Cables reach a robot's elbow in a 23 mm conduit and turn a right angle into a hollow shaft. This cover guards the bend.

- It bolts to a flat, round hub face, 268 mm across, centred on the shaft; four M6 threads on a 240 mm circle, at 55° and 125° to both sides of the conduit's direction
- The shaft's end and its nut lie below the face
- The conduit arrives from the upper rear, about 80 mm out from the face, and must be tied so that it can't drag on the cables as the arm moves
- On the lower rear side a rod sweeps past, 155 mm from the shaft's axis
- Carton dust, and knocks from passing loads
- 400 a year

Knocks and a pulling conduit call for something stiffer than thin sheet, and 400 a year won't pay for a large mould. A sand casting in A356 over a single core gives a closed box with 6 mm walls, and drilling is the only machining.

The box stands 100 mm out from the hub, so the bundle has room to turn into the shaft. Its sides lean in by 6°, which lets the pattern and the core's sand part easily. The mouth is 64 by 64 mm, wide enough for the conduit to swing. But it looks upward, and left open round the 23 mm conduit it would let carton dust fall in and reach the shaft. So a slit block of closed-cell foam, 70 mm square and 30 mm thick, is squeezed into the mouth round the cables once they are laid.

Above the mouth the crown runs on as a tongue, 32 mm wide and 6 mm thick, out to 165 mm from the axis. The conduit is tied to it, so that its pull goes into the casting. On plain edges a pull along the conduit could slide the tie off the end, so each edge has a notch 10 mm long and 4 mm deep, centred 148 mm from the axis, which leaves 24 mm of width between them. The notches are cast.

A round flange, 274 mm across and 7 mm thick, covers the hub's face and stays 18 mm clear of the passing rod. Its four 6.6 mm holes lie outside the box, open to a key.

The model, in FreeCAD:

```python
"""Elbow hood. The origin is on the shaft's axis, in the hub's face; outward is -Z, and the mouth looks toward +X."""

import math
import FreeCAD as App
import Part
from FreeCAD import Vector

CLEAR = {3: 3.4, 4: 4.5, 5: 5.5, 6: 6.6, 8: 9, 10: 11, 12: 13.5, 16: 17.5, 20: 22}


def polar(r, angle):
    return r * math.cos(math.radians(angle)), r * math.sin(math.radians(angle))


def outline(marks, z, inset=0):
    """A wire drawn anticlockwise at height z through corners (x, y, radius)."""
    lines = []
    for a, b in zip(marks, marks[1:] + marks[:1]):
        normal = Vector(b[1] - a[1], a[0] - b[0], 0).normalize()
        lines.append((normal, normal.dot(Vector(a[0], a[1], 0)) - inset))
    ends, arcs = [], []
    for mark, (n, c), (m, d) in zip(marks, lines[-1:] + lines, lines):
        bend = n.cross(m).z
        r = max(mark[2] - inset, 1) if bend > 0 else min(-mark[2] - inset, -1)
        centre = Vector(((c - r) * m.y - (d - r) * n.y) / bend, ((d - r) * n.x - (c - r) * m.x) / bend, z)
        start, end = centre + n * r, centre + m * r
        middle = centre + (n + m).normalize() * r
        ends.append((start, end))
        arcs.append(Part.Arc(start, middle, end).toShape())
    edges = []
    for i, arc in enumerate(arcs):
        edges.append(arc)
        edges.append(Part.LineSegment(ends[i][1], ends[(i + 1) % len(ends)][0]).toShape())
    return Part.Wire(edges)


def round_bottom(solid, r):
    """Rounds the edges of the lowest face."""
    z = min(v.Z for v in solid.Vertexes)
    return solid.makeFillet(r, [e for e in solid.Edges if all(abs(v.Z - z) < 1e-3 for v in e.Vertexes)])


def slab(marks, z0, z1, draft, inset=0):
    """An outline drawn from z0 to z1, with draft narrowing it downward from z1."""
    taper = (z1 - z0) * math.tan(math.radians(draft))
    return Part.makeLoft([outline(marks, z0, inset + taper), outline(marks, z1, inset)], True, True)


def round_slab(x, y, r, z0, z1, draft):
    """A disc of radius r at z1, with draft narrowing it down to z0."""
    taper = (z1 - z0) * math.tan(math.radians(draft))
    return Part.makeCone(r - taper, r, z1 - z0, Vector(x, y, z0))


HOOD_SCREWS = [polar(120, a) for a in (-125, -55, 55, 125)]
HOOD_H, HOOD_BOX = 100, [(-92, -64, 22), (20, -78, 80), (122, -60, 22), (122, 60, 22), (20, 78, 80), (-92, 64, 22)]
HOOD_TONGUE = [(90, -16, 6), (143, -16, 1.5), (143, -12, 1.5), (153, -12, 1.5), (153, -16, 1.5), (165, -16, 6),
               (165, 16, 6), (153, 16, 1.5), (153, 12, 1.5), (143, 12, 1.5), (143, 16, 1.5), (90, 16, 6)]  # a notch in each edge keeps the tie from sliding off
HOOD_BOSS = (0, -105, -13)


def hood_mouth():
    """The cables' way in; a slit block of foam, 70 x 70 x 30, fills it round them."""
    mouth = Part.makeBox(105, 64, HOOD_H - 36, Vector(95, -32, 6 - HOOD_H))
    return mouth.makeFillet(8, [e for e in mouth.Edges if abs(e.Length - 105) < 1e-6])


def elbow_hood_casting():
    flange = round_bottom(round_slab(0, 0, 137, -7, 0, 3), 2)
    boss = round_bottom(round_slab(HOOD_BOSS[0], HOOD_BOSS[1], 14, HOOD_BOSS[2], -3, 6), 3)
    hood = round_bottom(slab(HOOD_BOX, -HOOD_H, -3, 6), 9)
    tongue = slab(HOOD_TONGUE, -HOOD_H, 6 - HOOD_H, 3)  # tongue for the conduit's tie
    cavity = round_bottom(slab(HOOD_BOX, 6 - HOOD_H, 0, 6, inset=6), 4)
    casting = flange.fuse(boss).fuse(hood).fuse(tongue).removeSplitter()
    return casting.cut(cavity).cut(hood_mouth()).removeSplitter()


part = elbow_hood_casting()
for x, y in HOOD_SCREWS:
    part = part.cut(Part.makeCylinder(CLEAR[6] / 2, 12, Vector(x, y, -11)))

result = part
Part.show(result)
```
